The connection box at the foot of a robot arm is made of two folded 3 mm sheets that form a tube 266 mm long, open at both ends. Four of these pieces run the length of the tube inside, and each is welded to one of the sheets.

At each open end a 3 mm cover is drawn against a rubber gasket, 1.6 mm thick when squeezed, by one M6 × 16 screw into each piece. Two of the four also lie behind the seams where the sheets overlap, which are closed with sealant. There M6 × 16 screws come through one sheet from the side, 95 mm either way from mid-length. The box must keep out water jets. I'd like one part for all four places, 160 a year.

What the box lacks is thread: 3 mm sheet holds an M6 screw poorly, and a gasket needs even, repeated tightening. So each piece is a solid bar with its threads in it.

I choose 15 mm square bar, 266 mm long, so its ends are flush with the sheets and the gasket lies flat. Round an M6 thread that leaves 4.5 mm of steel at the thinnest. A cover screw passes 4.6 mm of cover and gasket and enters 11.4 mm, so the end threads are 13 mm deep.

The side threads go straight through, 38 mm from each end. A seam screw enters 13 mm of the 15 and doesn't stick out inside. But its thread is open to the inside, and water that gets under the head could creep along it into the box, so the seam screws must be set with thread sealant. The end holes, with their drilled run-out, stop nearly 20 mm before the side ones.

All four bars get all the threads, though only two use the side ones; one part is simpler than two. S235 welds to the sheet. The bar is sawn, drilled and tapped, then welded in and painted with the box.

The model, in build123d:

```python
"""Box bar."""

from build123d import *

PITCH = {3: 0.5, 4: 0.7, 5: 0.8, 6: 1, 8: 1.25, 10: 1.5, 12: 1.75, 16: 2, 20: 2.5, 24: 3}
TAP_DRILL = {3: 2.5, 4: 3.3, 5: 4.2, 6: 5, 8: 6.8, 10: 8.5, 12: 10.2, 16: 14, 20: 17.5, 24: 21}
RUN_OUT = 2.5  # pitches of drilled hole under a blind thread
BOX_W = 266
BOX_BAR = 15
SEAM_YS = (-95, 95)
X, Y, Z = Vector(1, 0, 0), Vector(0, 1, 0), Vector(0, 0, 1)
UP, DOWN = (Align.CENTER, Align.CENTER, Align.MIN), (Align.CENTER, Align.CENTER, Align.MAX)
CUT = Mode.SUBTRACT


def facing(point, way):
    """The plane through point that looks along way."""
    across = Y if abs(way.X) > 0.5 else X
    return Plane(Vector(point), x_dir=across - way * across.dot(way), z_dir=way)


def holes(points, way, d, depth):
    """Plain holes in a face that looks along way."""
    with Locations(*[facing(p, way) for p in points]):
        Cylinder(d / 2, depth, align=DOWN, mode=CUT)


def tapped(points, way, d, depth):
    """Blind threads, with the drilled run-out under them."""
    holes(points, way, d, depth)
    holes(points, way, TAP_DRILL[d], depth + RUN_OUT * PITCH[d])


BAR_HOLES = [(BOX_BAR / 2, 0, BOX_W / 2 + y) for y in SEAM_YS]

with BuildPart() as bar:
    Box(BOX_BAR, BOX_BAR, BOX_W, align=UP)
    tapped([(0, 0, BOX_W)], Z, 6, 13)
    tapped([(0, 0, 0)], -Z, 6, 13)
    holes(BAR_HOLES, X, 6, BOX_BAR)

result = bar.part
```
